A robot vacuum rolls on two driven wheels of 70 mm diameter and 20 mm width, and this part joins the soft tyre to the axle. The tyre is TPE, moulded directly over it with a 58 mm inside diameter, and laps 1 mm down over both edges. From the wheel's mid-plane, the axle's 6 mm knurled end runs from -8.2 to +4.8 mm, and a gearbox boss stands at +5.1 mm. Each wheel carries about 21 N and turns with 0.3 N m, or 1 N m at stall, indoors on floors that may be wet; 600,000 a year.

ABS is stiff enough for 21 N, does not mind water, and a suitable TPE bonds to it, so the hub is moulded first and then laid into the tyre's mould.

The rim is 18 mm wide and about 2 mm thick, and the tyre's last millimetre on each side wraps round its edges. It is crowned by 0.15 mm, which lets the mould part at the middle. A 2 mm web joins rim and hub. Six ribs, 1.5 mm thick and 6 mm deep, stiffen it against side knocks; they stand on the side away from the gearbox.

The hub is 13 mm long, as long as the knurl, and stops 0.3 mm short of the gearbox boss. Its bore is 5.94 mm and grips only over the middle 6.4 mm. At stall that is 333 N over 121 mm², or 2.8 MPa. Wider mouths at both ends guide the axle in straight.

CAD program (CadQuery, mm):

```python
"""Wheel hub."""

import math
import cadquery as cq

DRAFT = 0.7  # degrees, on moulded walls that name no other

WHEEL_W = 20
TRACK = 235
RIM_R = 29
ARM_X = 128.3
WHEEL_MID = TRACK / 2 - ARM_X
AXLE_D = 6
AXLE_ENDS = (-19, -6, 6.2, 17.3, 20.3)
KNURL_GRIP = 0.06


def narrowed(r, depth, draft):
    """The radius of a drafted bore at a depth from its mouth."""
    return r - depth * math.tan(math.radians(draft))


half, start, end = WHEEL_W / 2 - 1, AXLE_ENDS[0] - WHEEL_MID, AXLE_ENDS[1] - WHEEL_MID
grip_r = (AXLE_D - KNURL_GRIP) / 2
low_r, high_r = AXLE_D / 2 + 0.15, AXLE_D / 2 + 0.2

# Hub, web and rim, with the stepped axle bore, as a profile of (r, z)
hub = (
    cq.Workplane("XZ")
    .polyline([
        (low_r, start), (5.3, start), (5.5, -1), (RIM_R - 2.1, -1), (RIM_R - 1.9, -half),
        (RIM_R - 0.15, -half), (RIM_R, 0), (RIM_R - 0.15, half),
        (RIM_R - 1.9, half), (RIM_R - 2.1, 1), (5.5, 1), (5.4, end), (high_r, end),
        (narrowed(high_r, end - 3.2, 5), 3.2), (grip_r, 3.2),
        (grip_r, -3.2), (narrowed(low_r, -3.2 - start, 1), -3.2),
    ])
    .close()
    .revolve(360, (0, 0), (0, 1))
)

# Six spokes under the web
spokes = (
    cq.Workplane("XY", origin=(0, 0, -1))
    .polarArray(16.2, 0, 360, 6)
    .rect(22.4, 1.5)
    .extrude(-6, taper=DRAFT)
)

result = hub.union(spokes)
```
